Two identical wheels take the first two reductions in a servo's gearbox, so 6,000 are needed a year.
- Each is driven by a 12-tooth pinion: module 0.5, 20°, profile shift +0.35, 16.5 mm away. Each stage reduces 4.5:1.
- Each is carried by a hardened spigot 5.02 mm across and 3 mm long, whose straight knurl rises 0.1 mm more. The wheel must not slip on it.
- Worst torque: 1.46 N·m at up to 320 rpm in the second place, for seconds at a time; a third of that in long running. The first place runs at up to 1,440 rpm with up to 0.36 N·m.
- In the first place a 4.6 mm hub turns 16.5 mm from the wheel's axis, beside its teeth.
- Grease, dry indoor air.

The ratio gives 54 teeth, and the pinion's shift asks for −0.35 here. The tips then come to 27.65 mm, which passes the neighbouring hub by 0.37 mm.

I size for the second place and let the first have the surplus. There the tooth load is about 120 N. On a 3 mm face I estimate 1,220 MPa on the flanks at the peak and 680 in long running. 42CrMo4 at 30 HRC takes about 1,230 and 770, so it passes, with next to nothing spare at the peak. Case-hardening would give margin, but would distort a thin wheel and harden the bore.

The soft bore is useful. It is reamed to 5 mm, and the hardened knurl cuts into it as the wheel is pressed on, so no key is needed. The wheel is as wide as the spigot is long. Both mouths have a 0.3 mm lead-in, so it can go on either way round. It is turned, reamed and hobbed from bar.

The model, in CadQuery:

```python
"""Fine wheel. The wheel of the first and of the second stage."""

import math
import cadquery as cq


def polar(radius, angle):
    return radius * math.cos(math.radians(angle)), radius * math.sin(math.radians(angle))


STAGE_1 = (0.5, 12, 54)
PRESSURE_ANGLE = 20
SHIFT = 0.35  # plus on pinions, minus on wheels
BACKLASH = 0.025  # off each gear's tooth; teeth and bearings together leave 0.5 degrees at the output, which the sensor sees
FINE_WHEEL_W = 3
FINE_SEAT_D = 5
LEAD_IN = 0.3


def wheel_of(stage):
    return stage[0], stage[2], -SHIFT


def tip_diameter(module, teeth, shift):
    return module * (teeth + 2 + 2 * shift)


def toothed(module, teeth, shift):
    """An involute outline with round roots and a tooth on +X."""
    alpha, pitch = math.radians(PRESSURE_ANGLE), 360 / teeth
    base, tip = module * teeth / 2 * math.cos(alpha), tip_diameter(module, teeth, shift) / 2
    root = tip - 2.25 * module
    foot = root + 0.22 * module

    def half_angle(r):
        roll = math.acos(base / r)
        return math.degrees((math.pi / 2 + 2 * shift * math.tan(alpha) - BACKLASH / module) / teeth + math.tan(alpha) - alpha - math.tan(roll) + roll)

    radii = [foot + (tip - foot) * (k / 5) ** 1.5 for k in range(6)]
    outline = cq.Workplane("XY").moveTo(*polar(foot, -half_angle(foot)))
    for middle in (k * pitch for k in range(teeth)):
        rising = [polar(r, middle - half_angle(r)) for r in radii]
        falling = [polar(r, middle + half_angle(r)) for r in reversed(radii)]
        outline = (
            outline.spline(rising[1:], includeCurrent=True)
            .threePointArc(polar(tip, middle), falling[0])
            .spline(falling[1:], includeCurrent=True)
            .threePointArc(polar(root, middle + pitch / 2), polar(foot, middle + pitch - half_angle(foot)))
        )
    return outline.close()


gear = wheel_of(STAGE_1)
width = FINE_WHEEL_W
seat = FINE_SEAT_D

result = (
    toothed(*gear)
    .extrude(width)
    .faces(">Z")
    .workplane(origin=(0, 0, width))
    .hole(seat)
    .edges("%CIRCLE")
    .filter(lambda e: abs(e.radius() - seat / 2) < 1e-4)
    .chamfer(LEAD_IN)
)
```
